- Brings the light of two backplane lamps to the front of a drive tray that has no wiring.
- Datum: the tray's middle plane (x 0) and the front drive screws (y 0, rearward positive); depth is measured in from a side rail's outer face.
- Lamps: at x 0 and 1.8, facing the rail's rear end at y 89.5, centred about 0.7 deep.
- Front windows: 2.8 wide and 1.3 high, at x ±3.2, 1.9 deep, outer face at y −26.8.
- Behind the windows, ahead of the rail, the tray's front has a pocket open to the cage wall: x ±6, y −25.3 to −15.8, 3.1 deep.
- The rail is 2.4 thick and slides along the cage wall, so nothing may stand proud of it. At most 1.4 of its depth may be used.
- Screw recesses fill the rail from x −7.3 to −1.5 around y 0 and 76.6.
- Both signals must stay distinct; UL 94 V-0; 200,000 a year.

Two separate bars 116 mm long would be awkward to handle, so I mould both as one piece in clear V-0 polycarbonate, joined by two short ties. The ties leak a little light across, which a test must judge.

Each bar is 1.2 square, within the depth allowed, and the pair keeps a gap of 0.6. Between y −17.8 and −24 they spread and sink to the windows. The steeper bar turns about 27 degrees, with 4 mm radii in plan, so that most of the light stays inside. The lenses are 2.6 × 1.1, 0.1 clear of the window all round, and sit 0.5 behind the front face.

Each tie ends in an eye with a 2 mm hole at x −3.6, y 28 and 64, between the screw recesses. The eyes press onto square pegs on the rail, 2.25 across the corners, which crush to fit, so no glue is needed. All upper faces lie on one parting surface, and the mould is a polished two-plate one.

CAD program (FreeCAD, mm):

```python
"""Light pipe.

z is measured from the tray's middle and rises into the tray: the rail's outer face lies at z -37.9, so depth is z + 37.9.
"""

import FreeCAD as App
import Part
from FreeCAD import Vector

SEAT_W = 70.2
LINER_T = 0.4
RAIL_T, RAIL_END = 2.4, 89.5
RAIL_IN = SEAT_W / 2 + LINER_T
RAIL_OUT = RAIL_IN + RAIL_T
HALF = 7.3
FRONT_Y = -26.8
LAMP_X, LAMP_Z, LAMP_W, LAMP_H = 3.2, -36, 2.8, 1.3
PIPE_XS, PIPE_W, PIPE_H, PIPE_PLAY, PIPE_R, PIPE_DEPTH = (0, 1.8), 1.2, 1.2, 0.2, 4, 1.3
PIPE_Z, PIPE_END, PIPE_BEND_YS, LENS_Y = PIPE_DEPTH - RAIL_OUT, RAIL_END - 0.2, (-24, -17.8), FRONT_Y + 0.5
EYES = [(-3.6, y) for y in (28, 64)]
EYE_W = 4.2
EYE_HOLE = 2


def pipe_ties():
    """The ties that join the two light pipes, each with its eye."""
    bottom = PIPE_Z - PIPE_H
    ties, holes = [], []
    for x, y in EYES:
        eye = Part.makeBox(EYE_W, EYE_W, PIPE_H, Vector(x - EYE_W / 2, y - EYE_W / 2, bottom))
        ties.append(eye.makeFillet(1, [e for e in eye.Edges if e.BoundBox.ZLength > PIPE_H / 2]))
        ties.append(Part.makeBox(PIPE_XS[1] - x, PIPE_W, PIPE_H, Vector(x, y - PIPE_W / 2, bottom)))
        holes.append(Part.makeCylinder(EYE_HOLE / 2, PIPE_H, Vector(x, y, bottom)))
    return ties[0].multiFuse(ties[1:]).cut(holes)


def pipe_top():
    """The (y, z) corners of the light pipe's upper face."""
    lens = LAMP_Z + (LAMP_H - PIPE_PLAY) / 2
    return [(LENS_Y, lens), (PIPE_BEND_YS[0], lens), (PIPE_BEND_YS[1], PIPE_Z), (PIPE_END, PIPE_Z)]


(near, far), lens, pipe = PIPE_BEND_YS, (LAMP_W - PIPE_PLAY) / 2, PIPE_W / 2
low = LAMP_Z - (LAMP_H - PIPE_PLAY) / 2

guides = []
for x, lamp in zip(PIPE_XS, (-LAMP_X, LAMP_X)):
    left, right = ([(lamp + s * lens, LENS_Y), (lamp + s * lens, near), (x + s * pipe, far), (x + s * pipe, PIPE_END)] for s in (-1, 1))
    points = [Vector(px, py, -RAIL_OUT) for px, py in left + right[::-1]]
    plan = Part.Face(Part.makePolygon(points + points[:1]))
    guide = plan.extrude(Vector(0, 0, 2 * RAIL_T))
    bends = [
        e for e in guide.Edges
        if e.BoundBox.ZLength > RAIL_T and near - 0.1 < e.CenterOfMass.y < far + 0.1
    ]
    guides.append(guide.makeFillet(PIPE_R, bends))

corners = pipe_top() + [(PIPE_END, PIPE_Z - PIPE_H), (far, PIPE_Z - PIPE_H), (near, low), (LENS_Y, low)]
points = [Vector(-HALF, y, z) for y, z in corners]
profile = Part.Face(Part.makePolygon(points + points[:1])).extrude(Vector(2 * HALF, 0, 0))

pipes = [guide.common(profile) for guide in guides]
result = pipe_ties().multiFuse(pipes).removeSplitter()
Part.show(result)
```
